Lab staff load 2 mL vials into racks and set three racks in a row on a sampler's tray.

- Vials: 12 x 32 nominal, 11.6 measured, with 11.4 caps. They must stand upright, and their caps must be easy to grip.
- The three racks together hold at least 140 vials, so 47 or more each.
- Footprint: the standard 127.8 x 85.5. The tray's recess leaves 0.3 at one short side and 0.7 at the other; neighbouring racks stand 0.2 apart.
- Leaf springs press the racks' sides between 7 and 10 above the tray.
- Vial positions must be the same from rack to rack, since a needle goes to them blind.
- Spilled solvents, including acetonitrile and methanol, must not attack it or collect in it.
- 450 a year.

450 a year of a part with dozens of pockets calls for a soft-tool moulding, and polypropylene stands up to the solvents.

Nine by six pockets at 13.6 pitch give 54 places, and leave 2.2 between caps. Each pocket is 11.9 at its seat and widens upward by 1° for the mould. It is 14 deep, so a vial stands 18 out and is easy to pick up. A 5 mm hole in each floor drains spills.

The rack is 22 high to its roof, hollow from below, with 2 mm walls and roof. The pockets hang from the roof as cups with 1.6 walls. At this pitch neighbouring cups run into each other and share a wall of 1.7 at the seat, which makes a stiff honeycomb without extra ribs. The outer skirt also tapers by 1°; its widest edge is the standard footprint at the bottom. The gate goes on the short side where the tray leaves 0.7, so its stub doesn't shift the rack while that side faces the right way.

The rack also goes in turned end for end. Then the needle finds the wrong vial at every place, and a stub of 0.7 on the 0.3 side pushes the rack 0.4 off. So the roof has an arrow 4 long and 3 wide, raised 0.3 so that no solvent stays in it, between the last four pockets in the middle of the gate's end. It points to the gate, and staff set it toward the tray's row of three springs, which is on the 0.7 side. The caps round it stand 7.8 apart across the diagonal, so it shows from above in a full rack too.

The model, in build123d:

```python
"""Small rack."""

import math
from build123d import *

DRAFT = 1
SLOPE = math.tan(math.radians(DRAFT))
CUT = Mode.SUBTRACT
HERE = Location()
WAY = {"+x": Vector(1, 0, 0), "-x": Vector(-1, 0, 0), "+y": Vector(0, 1, 0), "-y": Vector(0, -1, 0), "+z": Vector(0, 0, 1), "-z": Vector(0, 0, -1)}
PLANES = {"x": Plane.YZ, "y": Plane.XZ, "z": Plane.XY}  # sketches read (y, z), (x, z) and (x, y)


def about(middle, size):
    return middle - size / 2, middle + size / 2


def row(middle, pitch, count):
    return [middle + (k - (count - 1) / 2) * pitch for k in range(count)]


def grid(us, vs):
    return [(u, v) for u in us for v in vs]


def point(axis, level, spot):
    """The point at `level` on an axis and at `spot` on the other two."""
    k = "xyz".index(axis)
    return Vector(*spot[:k], level, *spot[k:])


def frame(origin, z="+z", x=None):
    """A place with its z axis (and x axis) along named directions."""
    return Location(Plane(origin, x_dir=WAY[x or ("+y" if z[1] == "x" else "+x")], z_dir=WAY[z]))


def work_plane(axis, level):
    return Plane(point(axis, level, (0, 0)), x_dir=PLANES[axis].x_dir, z_dir=PLANES[axis].z_dir)


def outline(axis, corners, level):
    """A sketch across an axis; a corner's third number is its radius."""
    with BuildSketch(work_plane(axis, level), mode=Mode.PRIVATE) as sketch:
        with BuildLine():
            Polyline([corner[:2] for corner in corners], close=True)
        make_face()
        for u, v, radius in (corner for corner in corners if len(corner) == 3 and corner[2]):
            fillet(sketch.vertices().sort_by_distance((u, v, 0))[0], radius)
    return sketch.sketch


def rect(u, v, radius=0):
    return [(u[0], v[0], radius), (u[1], v[0], radius), (u[1], v[1], radius), (u[0], v[1], radius)]


def rounds(axis, spots, diameter, span, mode=Mode.ADD):
    with Locations(*[frame(point(axis, sum(span) / 2, spot), "+" + axis) for spot in spots]):
        Cylinder(diameter / 2, abs(span[1] - span[0]), mode=mode)


def holes(axis, spots, diameter, span):
    rounds(axis, spots, diameter, span, CUT)


def turned(profile, places=(HERE,), mode=Mode.ADD):
    """Revolves a profile of (radius, z) about the z axis of each place."""
    with BuildSketch(Plane.XZ) as sketch:
        with BuildLine():
            Polyline(profile, close=True)
        make_face()
    shape = revolve(sketch.sketch, Axis.Z, mode=Mode.PRIVATE)
    with Locations(*places):
        add(shape, mode=mode)


def tapered(corners, span, mode=Mode.ADD):
    """Extrudes an outline upward with the mould's draft."""
    extrude(outline("z", corners, span[0]), amount=span[1] - span[0], taper=DRAFT, mode=mode)


TRAY_FLOOR = 563
RACK = (127.8, 85.5)
RACK_TOP = 585
SMALL_POCKETS = (row(0, 13.6, 9), row(0, 13.6, 6))
SMALL_SEAT = 571
RACK_WALL = 2
CUP_WALL = 1.6
SMALL_RACK = (SMALL_POCKETS, 11.9, SMALL_SEAT)
ARROW = (4, 3, 0.3)  # length, width and height


def rack_skin(pockets, bore, seat):
    """The rack stands on z = 0."""
    high, floor = RACK_TOP - TRAY_FLOOR, seat - TRAY_FLOOR
    with BuildPart() as skin:
        tapered(rect(about(0, RACK[0]), about(0, RACK[1]), 3.2), (0, high))
        turned([(0, floor), (bore / 2, floor), (bore / 2 + (high - floor) * SLOPE, high), (0, high)], [Pos(*spot) for spot in grid(*pockets)], CUT)
    return skin.part


def make_rack(pockets, bore, seat):
    """Cups with a drain each hang from the top, inside a skirt."""
    roof, floor, cup = RACK_TOP - TRAY_FLOOR - RACK_WALL, seat - TRAY_FLOOR - RACK_WALL, bore / 2 + CUP_WALL
    skin = rack_skin(pockets, bore, seat)
    with BuildPart() as hollow:
        tapered(rect(about(0, RACK[0] - 2 * RACK_WALL), about(0, RACK[1] - 2 * RACK_WALL), 1.2), (0, roof))
        turned([(0, floor), (cup, floor), (cup + (roof - floor) * SLOPE, roof), (0, roof)], [Pos(*spot) for spot in grid(*pockets)], CUT)
    with BuildPart() as rack:
        add(skin)
        add(hollow.part, mode=CUT)
        holes("z", grid(*pockets), 5, (floor, floor + RACK_WALL))
    return rack.part


def make_small_rack():
    """An arrow on the roof, between the last four pockets in the middle of the +x end, points to the gate."""
    (long, wide, high), roof = ARROW, RACK_TOP - TRAY_FLOOR
    tail, tip = about(sum(SMALL_POCKETS[0][-2:]) / 2, long)
    with BuildPart() as rack:
        add(make_rack(*SMALL_RACK))
        tapered([(tail, -wide / 2), (tip, 0), (tail, wide / 2)], (roof, roof + high))
    return rack.part


result = make_small_rack()
```
